This is the front landing leg of a 28 kg spraying drone, leaning outward by 21.5°; the firm that rents the drone out will bend some, so it must be cheap to replace. Measured down the leg from the floor of its socket, which is 18.2 mm in bore and 32 mm deep, an M3 bolt crosses fore and aft at 20 mm, a tank clamp's M3 screw enters from the outer side at 114 mm, a crossbar joint of 18 mm bore has its fore-and-aft M3 bolt at 273.3 mm, and an 18 mm skid crosses square with its axis at 395.8 mm, in a split tee that clamps the leg's last 27 mm. A hard landing pushes up with 206 N at the skid, and 600 legs are needed a year.

Bending at the socket's mouth sizes the leg. The push across it is 206 × sin 21.5° = 75 N, at 364 mm, so 27.5 N m. An 18 mm tube with a 1 mm wall has a section modulus of 215 mm³ and sees 128 MPa, against a yield of some 240 MPa for 6061-T6.

A plain tube is sawn to 386.8 mm, so its square end just meets the skid's surface, and drilled. There is no bend and no weld, which keeps a spare cheap.

The socket's bolt and the crossbar's bolt run fore and aft. Their 3.4 mm holes therefore lie on the neutral axis when the leg bends outward. The clamp's screw can't do that. Its hole goes through one wall only, is kept to 3.1 mm so that it also locates the clamp, and lies on the side that is compressed in a landing. The section left there sees about 120 MPa. At the hole's edge the stress peaks at about three times the plain tube's 99 MPa, some 300 MPa, so a hard landing can make a small spot there yield; 6061-T6 is ductile enough to take that without the leg bending. Anodising protects the tube from spray.

The part in build123d (millimetres):

```python
"""Front leg. It lies along X, from its end on the socket's floor; Z points to the leg's outer side, and Y runs fore and aft."""

import math
from collections import namedtuple
from build123d import *

def cos(degrees):
    return math.cos(math.radians(degrees))


NY = (0, -1, 0)
DOWN = (0, 0, -1)
PITCH = {3: 0.5, 4: 0.7, 5: 0.8, 6: 1.0}  # ISO metric coarse
CLEAR = {3: 3.4, 4: 4.5}
CLOSE = {3: 3.1, 4: 4.1}  # holes in which a screw locates and clocks a tube
ARM_Z = 423
PLATE_T = 2.5
SADDLE_H = 21.5
LOWER_Z = ARM_Z - SADDLE_H - PLATE_T
TUBE_WALL = 1
SKID_Z = 14
LEG_SPLAY = 21.5
LEG_D = 18
BAR_Z = 128
LEG_RUN = (LOWER_Z - SKID_Z) / cos(LEG_SPLAY)
BAR_RUN = (LOWER_Z - BAR_Z) / cos(LEG_SPLAY)
LEG_SEAT, LEG_BOLT = 18, 38
LEG_L = LEG_RUN - LEG_SEAT - LEG_D / 2
CLAMP_RUN = 132
Hole = namedtuple("Hole", "at along d depth kind", defaults=["drill"])


def rod(at, along, d, length):
    return Solid.make_cylinder(d / 2, length, Plane(at, z_dir=along))


def cut_holes(holes):
    """Cuts these holes in the part that is being built. A blind thread's core hole runs three pitches further."""
    tools = []
    for h in holes:
        outside = Vector(h.at) - Vector(h.along) * 0.5
        tools.append(rod(outside, h.along, h.d, h.depth + 0.5))
        if h.kind == "tap":
            tools.append(rod(h.at, h.along, h.d - PITCH[h.d], h.depth + 3 * PITCH[h.d]))
        if h.kind == "sink":
            tools.append(Solid.make_cone(h.d + 0.5, 0.5, h.d, Plane(outside, z_dir=h.along)))
    for tool in tools:
        add(tool, mode=Mode.SUBTRACT)


def cross_holes(places, d, along=NY):
    return [Hole(tuple(Vector(x, 0, 0) - Vector(along) * d / 2), along, CLEAR[3], d + 0.5) for x in places]


REAR_LEG_HOLES = cross_holes([LEG_BOLT - LEG_SEAT], LEG_D) + [Hole((CLAMP_RUN - LEG_SEAT, 0, LEG_D / 2), DOWN, CLOSE[3], 3)]  # the second locates the tank clamp
FRONT_LEG_HOLES = REAR_LEG_HOLES + cross_holes([BAR_RUN - LEG_SEAT], LEG_D)
d = LEG_D
bore = LEG_D - 2 * TUBE_WALL
length = LEG_L
holes = FRONT_LEG_HOLES

with BuildPart() as piece:
    with BuildSketch(Plane.YZ):
        Circle(d / 2)
        Circle(bore / 2, mode=Mode.SUBTRACT)
    extrude(amount=length)
    cut_holes(holes)

result = piece.part
```
